A robot's head tilts on an arm that enters the rounded end of its neck through a slot. This part closes the slot to fingers and dust, and turns with the head. Datum: the tilt axis, at the slot's middle.

- Motion: 60° each way, thousands of times.
- Neck: rounded in front to radius 33 mm about the axis. Its top and bottom are almost flat, and lie 31.4 mm above and below the axis. The slot is 13.6 mm to each side at its rear and 14.2 mm at its front.
- Fixed supports stand 13 mm to each side. On the servo side a boss of radius 20 mm reaches in to 5 mm from the middle.
- The head's lug, radius 29 mm, fills from 4 mm on the servo side to 12 mm on the other. Its arm, 28 mm high, leaves forward. M3 threads in its servo face lie 14 mm ahead, 20.3 mm above and below the axis.
- Two set screws in the lug's underside, 1.2 mm to the servo side and 7.5 mm to the other, need a key.
- 1,000 a year.

The gap has to stay small at every angle, so the visible surface must be round about the tilt axis. I make a drum of radius 32.4 mm, 0.6 mm inside the neck's curve. Right above and below the axis, where the neck is flatter, the drum stands 1 mm proud. It is 24.8 mm wide, which leaves 0.6 mm to each support and 1.2 mm to the slot at its rear, 1.8 mm at its front.

It carries no load, so ABS with a 2 mm wall is enough. A web lies against the lug's servo face and takes the two M3 screws. Its 41.2 mm hole clears the fixed boss. The tool parts at this web, and the walls draft away to both sides.

An opening at the front, 28.6 mm high, lets the arm out. It runs to the open edge, so the drum slides over the lug from the side. Two 3.4 mm holes underneath let the key reach the set screws. They are drilled, which saves a slide in the tool.

CAD program (CadQuery, mm):

```python
"""Shroud. z runs along the tilt axis, away from the servo; x points to the rear and y up."""

import cadquery as cq

SIDES = (1, -1)
SUPPORT_R = 20
LUG_Z = (-4, 12)
STEM_HALF = 14
HUB_SET_Z = (-1.2, 7.5)
SHROUD_R, SHROUD_HALF, SHROUD_WALL = 32.4, 12.4, 2
SHROUD_SCREWS = [(-14, s * 20.3) for s in SIDES]
CLEARANCE = {2: 2.4, 3: 3.4, 4: 4.5, 5: 5.5, 6: 6.6, 8: 9}

SHROUD_WEB_Z = LUG_Z[0] - SHROUD_WALL
SHROUD_KEY_HOLES = [(0, z) for z in HUB_SET_Z]


def shroud_moulding():
    r, inner = SHROUD_R, SHROUD_R - SHROUD_WALL
    shroud = (
        cq.Workplane("XZ")
        .polyline([
            (SUPPORT_R + 0.6, SHROUD_WEB_Z),
            (inner - 0.1, SHROUD_WEB_Z),
            (inner + 0.05, -SHROUD_HALF),
            (r - 0.15, -SHROUD_HALF),
            (r, SHROUD_WEB_Z),
            (r - 0.25, SHROUD_HALF),
            (inner + 0.15, SHROUD_HALF),
            (inner - 0.1, LUG_Z[0]),
            (SUPPORT_R + 0.6, LUG_Z[0]),
        ])
        .close()
        .revolve(360, (0, 0, 0), (0, 1, 0))
    )
    # The stem's opening runs out past the rim
    opening = (
        cq.Workplane("XY", origin=(-r, 0, LUG_Z[0]))
        .rect(30, 2 * STEM_HALF + 0.6)
        .extrude(SHROUD_HALF - LUG_Z[0] + 1, taper=-1)
    )
    screws = (
        cq.Workplane("XY", origin=(0, 0, SHROUD_WEB_Z))
        .pushPoints(SHROUD_SCREWS)
        .circle(CLEARANCE[3] / 2)
        .extrude(SHROUD_WALL)
    )
    return shroud.cut(opening).cut(screws)


key_holes = (
    cq.Workplane("XZ", origin=(0, -SHROUD_R, 0))
    .pushPoints(SHROUD_KEY_HOLES)
    .circle(3.4 / 2)
    .extrude(-3)
)

result = shroud_moulding().cut(key_holes)
```
